Between a humanoid's shoulder and elbow, one piece has to house a drive that turns the arm about its own length, and carry the elbow.

z runs down the arm from that drive's output face.
- Drive: its 63 mm flange ends at z = 39.5, where this piece begins. Four M3 screws on a 57 mm circle, 45 degrees off the axes, and a 3 mm dowel at y = -28.5. The motor behind is 51 mm across, the electronics end at z = 74, and a cable holder reaches z = 104.
- The plugs, at about z = 77, must be reachable from +y.
- Elbow: a flat face at z = 170 with a 20 mm centre hole, and holes for four M4 screws on a 34 mm circle, 45 degrees off the axes. The cable passes through the centre.
- Loads: 65 N m bending anywhere along it, 30 N m twist.
- Light, as it swings; 200 a year.

Everything here is round about one axis, so the arm is a tube turned from 7075-T6 bar, then drilled and milled.

The mouth is 63 mm across like the drive's flange, and 10 mm long for the M3 threads. Behind it the bore is 51.2 mm, which clears the motor by 0.1 mm all round. Past the drive, bore and outside both taper toward the elbow, so the wall stays between 2 and 3 mm and the boring bar still gets in from the mouth.

The elbow end flares to 60 mm, with a 6 mm floor for the M4 threads. A 19.94 mm spigot centres the elbow, and a 14 mm hole passes the cable.

A window 22 × 36 mm with round corners opens on the plugs. It is the weakest place: at its lower end, 65 N m gives about 22 MPa. That is little for 7075, so the wall is set by what can be turned without chatter and by stiffness.

The model, in CadQuery:

```python
"""Upper arm. A tapered tube round the yaw module, in that module's frame."""

import cadquery as cq

PILOT = 0.06  # play of a pilot
CLOSE = 0.02  # play of the pilots that centre fine-toothed gearing, and of a dowel in its loose hole
LEAD = 0.4  # lead-in chamfer
PITCH = {3: 0.5}

# the yaw module, size 14
BODY = 51
FLANGE = 63
MOUNT = (3, 4, 57)  # flange to the fixed link: screw, count, pitch diameter
DOWEL = 3  # in the mounting flange
Z_FRONT, Z_BACK = 6, 39.5  # the two faces of the mounting flange
MOUNT_LENGTH = 40  # stock screw

ARM_DROP = 54
UPPER_ARM = 272
ELBOW_BRIDGE = (40, 48)
ARM_FOOT = (4, 4, 34)  # upper arm to elbow fork

end = UPPER_ARM - ARM_DROP - ELBOW_BRIDGE[1]
bore, r = BODY / 2 + 0.1, FLANGE / 2
pilot = 10 - PILOT / 2


def drill(circle, z, d, depth):
    """Holes upwards from z on a bolt circle of four that straddles the axes."""
    _, count, pcd = circle
    return (
        cq.Workplane("XY", origin=(0, 0, z))
        .polarArray(pcd / 2, 180 / count, 360, count)
        .circle(d / 2)
        .extrude(depth)
    )


arm = (
    cq.Workplane("XZ")
    .polyline([
        (bore, Z_BACK + 0.5),
        (bore + 0.5, Z_BACK),
        (r - LEAD, Z_BACK),
        (r, Z_BACK + LEAD),
        (r, Z_BACK + 10),
        (28.5, Z_BACK + 14),
        (28.5, 78),
        (24.5, end - 24),
        (25.5, end - 12),
        (30, end - 2),
        (30, end - LEAD),
        (30 - LEAD, end),
        (pilot, end),
        (pilot, end + 2 - LEAD),
        (pilot - LEAD, end + 2),
        (7 + LEAD, end + 2),
        (7, end + 2 - LEAD),
        (7, end - 6),
        (22.5, end - 6),
        (22.5, end - 30),
        (bore, 88),
    ])
    .close()
    .revolve(360, (0, 0), (0, 1))
)

# blind threads, with the tap's run-out and the drill's overrun
d = MOUNT[0]
depth = MOUNT_LENGTH - Z_BACK + Z_FRONT
arm = arm.cut(drill(MOUNT, Z_BACK, d, depth + 1.5 * PITCH[d]))
arm = arm.cut(drill(MOUNT, Z_BACK, d - PITCH[d], depth + 3.2 * PITCH[d]))

dowel = (
    cq.Workplane("XY", origin=(0, -MOUNT[2] / 2, Z_BACK))
    .circle((DOWEL + CLOSE) / 2)
    .extrude(DOWEL)
)
arm = arm.cut(dowel)

arm = arm.cut(drill(ARM_FOOT, end - 6, ARM_FOOT[0], 6))

# reaches the sockets
window = (
    cq.Workplane("XY", origin=(0, 25, 94))
    .box(22, 30, 36)
    .edges("|Y")
    .fillet(6.5)
)
arm = arm.cut(window)

result = arm
```
